One leg of a three-legged charcoal grill ends in a soft foot and has no wheel. Its axis leans 20° from vertical, spreading downwards. Datum: the leg's lower end, on that axis.

- Top: an M6 weld-in insert, whose 19 mm flange faces the datum from 462 mm along the axis. A 17.8 mm spigot projects 7 mm from the flange. A socket with a 19.6 mm bore surrounds this end.
- Bottom: a stretchy cap with an 18 mm bore.
- Tie: a level 3.5 mm wire arrives from the grill's middle, 71.5 mm above the datum. It ends in a hook turned 12 mm down, which must hold the leg from spreading.
- Loads at the foot: 27 N down, and 20 N sideways when the grill is dragged.
- It stands in wet grass.
- 50,000 a year.

Tube suits this best: the insert's spigot enters its bore and the cap grips its outside. I take mild steel, 19 × 0.5 mm, cut to 462 mm with square ends. It is powder coated after the insert is welded in, so the weld is covered too.

Dragging governs the strength. Across the leaning leg, 20 N is 18.8 N, and over 462 mm that gives 8.7 Nm. On a section modulus of 131 mm³ this is 66 MPa. The weight adds about 33 MPa, still well under the 235 MPa yield.

The tie needs no bracket. A 5 mm hole is punched through the inboard wall only, 80 mm up the tube, where the level wire meets the leaning leg. The hook turns in through it and bears on the inside of the same wall. The hole is 1.5 mm larger than the wire to let the bend through.

CAD program (OpenSCAD, mm):

```openscad
// Plain leg.

$fn = 96;

TUBE_D = 19;
TUBE_T = 0.5;
PLAIN_LEAN = 20;
PLAIN_SEAT_Z = 443;
SOCKET_T = 0.8;
INSERT_NOSE = 2;
INSERT_FLANGE = 1;
TUBE_TOP = SOCKET_T + INSERT_NOSE + INSERT_FLANGE;
CAP_D = 23;
CAP_FLOOR = 2.5;
CAP_EDGE = 4;
FOOT_Z = CAP_EDGE + (CAP_D / 2 - CAP_EDGE) * sin(PLAIN_LEAN) + (CAP_FLOOR - CAP_EDGE) * cos(PLAIN_LEAN);
PLAIN_L = (PLAIN_SEAT_Z - FOOT_Z) / cos(PLAIN_LEAN) - TUBE_TOP;
WHEEL_R = 72;
AXLE_D = 6;
TIE_D = 3.5;
SET_DOWN = 0.045;
HOOK_HOLE = 5;
TIE_Z = WHEEL_R + (AXLE_D + TIE_D) / 2 - SET_DOWN;
HOOK_HOLE_AT = (TIE_Z - FOOT_Z) / cos(PLAIN_LEAN) + TUBE_D / 2 * tan(PLAIN_LEAN) + 0.4;

module leg() {
    linear_extrude(PLAIN_L)
        difference() {
            circle(d = TUBE_D);
            circle(r = TUBE_D / 2 - TUBE_T);
        }
}

module hook_hole() {
    translate([0, 0, HOOK_HOLE_AT])
        rotate([0, -90, 0])
            cylinder(d = HOOK_HOLE, h = TUBE_D);
}

difference() {
    leg();
    hook_hole();
}
```
